Two carbon tubes cross inside a small aircraft's wing without touching, and landing loads must pass from one to the other. Please design the link, two per aircraft, 600 a year.

Take the spar's axis as datum. The spar is a 5 mm tube lying across the aircraft. The longeron is a 4 mm tube running fore and aft, its axis 7.2 mm below the spar's at the crossing and falling 3° toward the tail. It is slid in lengthwise after your part is in place.

The spar lies at the top of a slot in the foam, 5.1 mm wide fore and aft and open below. The slot's lower edge is 4.3 mm under the spar's axis.

If the nearest support takes everything, a tail-first landing pushes each longeron up with 115 N. A nose landing pulls it down with about 30 N.

A block with a closed eye below and an open cradle above suits the order of assembly: it is pushed up against the spar, and the longeron slides through afterwards. Both are glued.

The slot sets the length fore and aft: 4.9 mm, leaving 0.1 mm on each side. The eye is 5.8 mm across with a 4.2 mm bore, tilted 3° with the longeron. The cradle is cut to 5.1 mm for the spar and its glue.

The upward push bears on 4.2 x 4.9 mm, so 115 / 20.6 = 5.6 MPa. The pull goes through the two 0.8 mm walls beside the bore: 30 / (2 x 0.8 x 4.9) = 4 MPa. PA12 carries both easily.

The cradle is open above, so the pull also hangs on its glue: 30 / (5.8 x 3.9) = 1.3 MPa. Nylon bonds poorly, which makes this the weakest place. Roughen cradle and spar, use a toughened epoxy, and pull a glued sample to 60 N before the first aircraft is built.

Printing in nylon powder makes the tilted bore and the crossing cradle in one piece without a tool.

The part in FreeCAD (millimetres):

```python
"""Spar saddle. Ties a longeron to the main spar above it; origin on the spar's axis."""

import math
import FreeCAD as App
import Part
from FreeCAD import Vector

SPAR_Y, SPAR_Z, SPAR_D = 124, 0.8, 5
LONGERON_X = 7.5
LONGERON_Z = 0.5
LONGERON_FALL = 3
LONGERON_D = 4
EYE_D = 5.8
GLUE = 0.1  # bond line
NOSE_Y = -8


def longeron(side, y):
    """A place on a longeron's axis: its z points aft."""
    z = LONGERON_Z - (y - NOSE_Y) * math.tan(math.radians(LONGERON_FALL))
    return App.Placement(Vector(side * LONGERON_X, y, z), App.Rotation(Vector(1, 0, 0), -90 - LONGERON_FALL))


eye = App.Placement(Vector(-LONGERON_X, -SPAR_Y, -SPAR_Z), App.Rotation()) * longeron(1, SPAR_Y)

r = EYE_D / 2
width = SPAR_D - GLUE
eye_z = eye.Base.z
top_z = -SPAR_D / 3
left = Vector(-r, -width / 2, eye_z)
bottom = Vector(0, -width / 2, eye_z - r)
right = Vector(r, -width / 2, eye_z)
top_right = Vector(r, -width / 2, top_z)
top_left = Vector(-r, -width / 2, top_z)
profile = Part.Wire([
    Part.Arc(left, bottom, right).toShape(),
    Part.LineSegment(right, top_right).toShape(),
    Part.LineSegment(top_right, top_left).toShape(),
    Part.LineSegment(top_left, left).toShape(),
])
saddle = Part.Face(profile).extrude(Vector(0, width, 0))

bore = Part.makeCylinder(LONGERON_D / 2 + GLUE, 2 * SPAR_D, Vector(0, 0, -SPAR_D))
saddle = saddle.cut(bore.transformed(eye.toMatrix()))
spar = Part.makeCylinder((SPAR_D + GLUE) / 2, 2 * EYE_D, Vector(-EYE_D, 0, 0), Vector(1, 0, 0))
saddle = saddle.cut(spar)

result = saddle
Part.show(result)
```
